We need the outer ring of a vane motor that turns a scrap grab. It runs round a fixed two-lobed cam and carries eight spring-loaded vanes. Heights are from its lower joint face.

- Cam: radii 77.92 and 64, 53.97 high. The end play must be 0.03.
- Vanes: 13.94 thick, 31 long radially, 53.97 high, first at 22.5°, then every 45°. Each spring seats 12 mm behind the vane's nose and needs 20 mm when the nose is on a crest. A shuttle valve in each vane joins the slot behind it to the flank with the higher pressure, so oil can enter and leave there as the vane slides.
- Base below: Ø225.92 spigot, 6 high. Cover above: joint face at 74, Ø225.92 spigot reaching down 14. Both joints must hold oil.
- Eight M12 screws on Ø180, from 0° every 45°, each ringed by O-rings in grooves of base and cover, up to Ø20.8, that seal on the core's ends; ten M16 on Ø262, from 0° every 36°.
- Ø10 dowels on Ø262: at 270° on top, at 90° below.
- Oil at 230 bar, 250 at relief, on either side of a vane.
- Outside diameter up to 320. Yearly need: 120.

Everything here hangs on the vanes sliding freely and the ends leaking little. The ring is turned from thick C45 tube, drilled, broached and ground. The core is 54.00 high, which gives the cam its 0.03.

The bore is Ø156, 0.08 clear of the cam's crests. The slots are 14 wide and end at radius 110: 77.92 + 12 + 20. They run right through, so a broach can cut them, and the spigots at radius 113 close their ends.

With a vane fully out, 14 mm stands in the oil and takes 25 × 14 × 54 = 18.9 kN; 17 mm of it is still held in the slot. The bore's edges stay sharp, because a chamfer would pass oil round the vanes.

At each joint face a Ø234 step, 2.3 deep, holds a 3 mm O-ring round the spigot. The outside is Ø295, which leaves 7.7 mm beyond the M16 holes.

The part in CadQuery (millimetres):

```python
"""Vane ring. Its lower joint face lies at z = 17."""

from math import radians, tan
import cadquery as cq

DOWEL_FIT = 0.03
DOWEL_D = 10
BOLT_HOLE = 17.5
DRUM_D, RING_Z, COVER_Z, DRUM_H = 295, 17, 91, 122
DRUM_SCREWS = 10
DRUM_PCD = 262
SPIGOT_D = 226
DRUM_RING_D, DRUM_RING_DEPTH = 234, 2.3  # seats for the O-rings, between faces that the screws draw shut
MOTOR_Z = 23
MOTOR_TOP = 77
MOTOR_PCD = 180
MOTOR_HOLE = 13
CAM_MAJOR = 78
VANES = 8
VANE_T = 14
SLOT_END = 110
SLOT_LENGTH = 50  # runs out into the bore
EDGE = 1.5
DWELL = 180 / VANES

RING = [
    (DRUM_D / 2 - EDGE, RING_Z),
    (DRUM_D / 2, RING_Z + EDGE),
    (DRUM_D / 2, COVER_Z - EDGE),
    (DRUM_D / 2 - EDGE, COVER_Z),
    (DRUM_RING_D / 2, COVER_Z),
    (DRUM_RING_D / 2, COVER_Z - DRUM_RING_DEPTH),
    (SPIGOT_D / 2, COVER_Z - DRUM_RING_DEPTH),
    (SPIGOT_D / 2, MOTOR_TOP),
    (CAM_MAJOR, MOTOR_TOP),
    (CAM_MAJOR, MOTOR_Z),
    (SPIGOT_D / 2, MOTOR_Z),
    (SPIGOT_D / 2, RING_Z + DRUM_RING_DEPTH),
    (DRUM_RING_D / 2, RING_Z + DRUM_RING_DEPTH),
    (DRUM_RING_D / 2, RING_Z),
]


def dowel_hole(y, z, way):
    """What the drill (118 degrees) takes away, upwards (way = 1) or downwards (way = -1)."""
    r, depth = (DOWEL_D - DOWEL_FIT) / 2, 12
    return (
        cq.Workplane("XZ", origin=(0, y, z))
        .polyline([(0, 0), (r, 0), (r, way * depth), (0, way * (depth + r / tan(radians(59))))])
        .close()
        .revolve(360, (0, 0, 0), (0, 1, 0))
    )


ring = cq.Workplane("XZ").polyline(RING).close().revolve(360, (0, 0, 0), (0, 1, 0))

# The vane slots, all in one
slots = (
    cq.Workplane("XY")
    .polarArray(SLOT_END - SLOT_LENGTH / 2, DWELL, 360, VANES)
    .rect(SLOT_LENGTH, VANE_T)
    .extrude(DRUM_H)
)

# Clearance for the ten screws that hold the drum down
drum_holes = (
    cq.Workplane("XY")
    .polarArray(DRUM_PCD / 2, 0, 360, DRUM_SCREWS)
    .circle(BOLT_HOLE / 2)
    .extrude(DRUM_H)
)

motor_holes = (
    cq.Workplane("XY")
    .polarArray(MOTOR_PCD / 2, 0, 360, VANES)
    .circle(MOTOR_HOLE / 2)
    .extrude(DRUM_H)
)

result = (
    ring.cut(slots)
    .cut(drum_holes)
    .cut(motor_holes)
    .cut(dowel_hole(-DRUM_PCD / 2, COVER_Z, -1))
    .cut(dowel_hole(DRUM_PCD / 2, RING_Z, 1))
)
```
